- Sends at 4 GHz and receives at 6 GHz from geostationary orbit. Stations up to about 8.5 degrees off the beam's middle must stay within half power.
- It is welded to the end of a round waveguide with a 56 mm bore and a 64 mm end face, square to the beam, 146 mm from the axis that the antenna turns about.
- A flat lid lies 125 mm below the guide's axis, out to 199 mm from the turning axis.
- A thin cover closes the mouth. Its frame slips over the outside and needs 6 mm of straight wall.
- The feed, on the other side of the turning axis, balances it, so every gram counts twice.
- Load: up to 11 g across the beam. Two a year.

The uplink sets the mouth, since its beam is the narrower one. By 70 λ/D, a 201.6 mm opening gives 70 × 50 / 201.6 = 17 degrees at 6 GHz, just the required width. At 4 GHz the beam is 26 degrees wide.

The cone opens from 62 to 201.6 mm over 215 mm, 18 degrees a side. At its small end a narrow inward flange with a 56 mm hole lies on the guide's face, which gives the weld a flat seat. At the mouth an 8 mm straight lip, 204 mm outside, carries the cover's frame.

Spinning suits an open cone with one wall thickness, and a simple mandrel is enough for two a year. The wall is 1.2 mm of 5052, and the horn weighs about 0.3 kg. At 11 g its root sees about 1 MPa, so strength doesn't ask for more. Gold plating follows the weld.

CAD program (CadQuery, mm):

```python
"""Horn."""

import cadquery as cq

GUIDE_BORE = 56
HORN_START = 146
HORN_END = 370
HORN_D = (62, 204)
HORN_T = 1.2
WINDOW_H = 8
BEND = 2.5

HORN = [
    (HORN_D[0] / 2, HORN_START + HORN_T),
    (HORN_D[1] / 2 - HORN_T, HORN_END - WINDOW_H),
    (HORN_D[1] / 2 - HORN_T, HORN_END),
]

# The space inside the horn, with rounded corners
inside = (
    cq.Workplane("XZ")
    .polyline([(0, HORN_START + HORN_T), *HORN, (0, HORN_END)])
    .close()
    .revolve(360, (0, 0, 0), (0, 1, 0))
    .edges("%CIRCLE and (not >Z)")
    .fillet(BEND)
)

# The sheet around it, open at the top and bored for the guide
result = (
    inside.faces(">Z")
    .shell(HORN_T)
    .faces("<Z")
    .workplane(origin=(0, 0, HORN_START))
    .hole(GUIDE_BORE)
)
```
